The forearm link of a bomb disposal robot's arm joins the elbow's hub to the wrist's housing, and wires run through it.

Measured from the elbow hub's shoulder:

- The wrist housing's shoulder is 424 mm away. Both shoulders are 69.85 mm across.
- From each shoulder a spigot reaches 50 mm inward, 64.35 mm across, with four M5 threads at 45 degrees to the arm's plane at both 12 and 40 mm from the shoulder.
- Two tool clamps, 22 mm wide with 70.05 mm bores, grip the outside at 153 and 331 mm.
- The wrist's motor, 42 mm across, lies inside, up to 104 mm from the wrist end.
- The elbow end is permanent; the wrist must come off.

It bends under up to 170 N m at the elbow end. Outdoor use; keep it light. 40 a year.

With a round outside for the clamps and round spigots at both ends, drawn tube is the natural choice: 6061-T6, 69.85 mm across with a 3.175 mm wall, sawn to 424 mm.

Both ends are bored to 64.5 mm, 52 mm deep. That gives the spigots 0.15 mm of play and cleans up the drawn bore, whose size isn't close enough for a joint. The wall there is 2.7 mm. At the row of holes nearest the elbow the section modulus is about 8,200 mm³, so 170 N m gives 21 MPa. A thinner tube would carry it, but the bored ends and the clamps need some wall.

Each end has two rows of four 5.5 mm holes for the M5 screws, drilled in a jig. At the elbow the spigot is also bonded with epoxy. At the wrist the screws alone hold, so that the drive can be drawn out.

The part in FreeCAD (millimetres):

```python
"""Forearm."""

import math

import FreeCAD as App
import Part
from FreeCAD import Vector

CLEAR = {5: 5.5}  # ISO 273
OD, WALL, SOCKET, M = 69.85, 3.175, 64.5, 5  # link tube, its bored ends, its screws
ROWS = (12, 40)
WRIST_DRUM = 104
NECK_L = 10
ELBOW_HUB_D = 118
FOREARM = 555


def spokes(d, count, z, start=0):
    """Places round a drum, each with its direction outward."""
    places = []
    for k in range(count):
        a = math.radians(start + 360 * k / count)
        out = Vector(math.cos(a), math.sin(a), 0)
        places.append((out * (d / 2) + Vector(0, 0, z), out))
    return places


length = FOREARM - ELBOW_HUB_D / 2 - WRIST_DRUM / 2 - 2 * NECK_L
socket_depth = ROWS[-1] + 12

link = Part.makeCylinder(OD / 2, length)
link = link.cut(Part.makeCylinder(OD / 2 - WALL, length))
for z in (0, length - socket_depth):
    link = link.cut(Part.makeCylinder(SOCKET / 2, socket_depth, Vector(0, 0, z)))

holes = []
for z in [*ROWS, *(length - z for z in ROWS)]:
    for p, out in spokes(OD, 4, z, 45):
        holes.append(Part.makeCylinder(CLEAR[M] / 2, WALL + 4, p - out * (WALL + 2), out))

result = link.cut(holes)
Part.show(result)
```
